Two halves of small pliers cross and turn on this pin. Measure from the plane where the halves touch.

- Upper half: 2.5 mm thick, bore 4.5 mm, opening at 90° to 6.0 mm at its outer face. It must turn freely, with no more than 0.08 mm of play across and 0.05 mm along.
- Lower half: 2.5 mm thick, bore 3.5 mm, opening at 90° to 5.0 mm at its outer face. The pin must not turn or shift in it.
- Nothing may stand out of either outer face.
- Both halves are hardened before they are joined.
- Worst load: 1.7 kN across the pin at the touching plane, when wire is cut close to the joint.
- Rain, sweat, a film of oil.
- 200,000 a year. The play must not depend on how hard the joint is closed.

Play that doesn't depend on the closing force needs a shoulder. The pin is 4.45 mm across through the upper half and 3.5 mm through the lower, so its step stands on the lower half's face. Closing the tail clamps only the lower half.

The upper half keeps 0.05 mm across. The 90° head is 5.94 mm wide in a 6.0 mm seat, which leaves 0.03 mm along. Head and tail both end flush; the tail fills the 5.0 mm countersink and so holds the pin.

Soft 304 stainless is cold headed and its tail set in assembly, because a hardened pin would crack there. The cost is strength: 1.7 kN over the 9.6 mm² tail is about 180 MPa in shear. Annealed 304 yields in shear at about 125 MPa, so the pin relies on hardening from cold forming, and the joint must be tested at full load.

The part in OpenSCAD (millimetres):

```openscad
// Jaw rivet. Its shoulder stands on the lower jaw, in which its tail is set; the upper jaw turns on the shoulder, under the head.

$fn = 96;

JAW_T = 5;
JAW_HOLE = 4.5;
SINK_D = 6;

// the rivet's tail in the lower jaw, and the upper jaw's play on its shoulder
TAIL_D = 3.5;
TAIL_SINK_D = 5;
JAW_PLAY = 0.05;
END_PLAY = 0.03;

RIVET_R = (JAW_HOLE - JAW_PLAY) / 2;
RIVET_HEAD_R = SINK_D / 2 - END_PLAY;
RIVET_HEAD = [
    [0, JAW_T / 2],
    [RIVET_HEAD_R, JAW_T / 2],
    [RIVET_R, JAW_T / 2 - RIVET_HEAD_R + RIVET_R],
    [RIVET_R, 0]
];
RIVET_TAIL = [
    [TAIL_D / 2, 0],
    [TAIL_D / 2, (TAIL_SINK_D - TAIL_D - JAW_T) / 2],
    [TAIL_SINK_D / 2, -JAW_T / 2],
    [0, -JAW_T / 2]
];

rotate_extrude()
    polygon(concat(RIVET_HEAD, RIVET_TAIL));
```
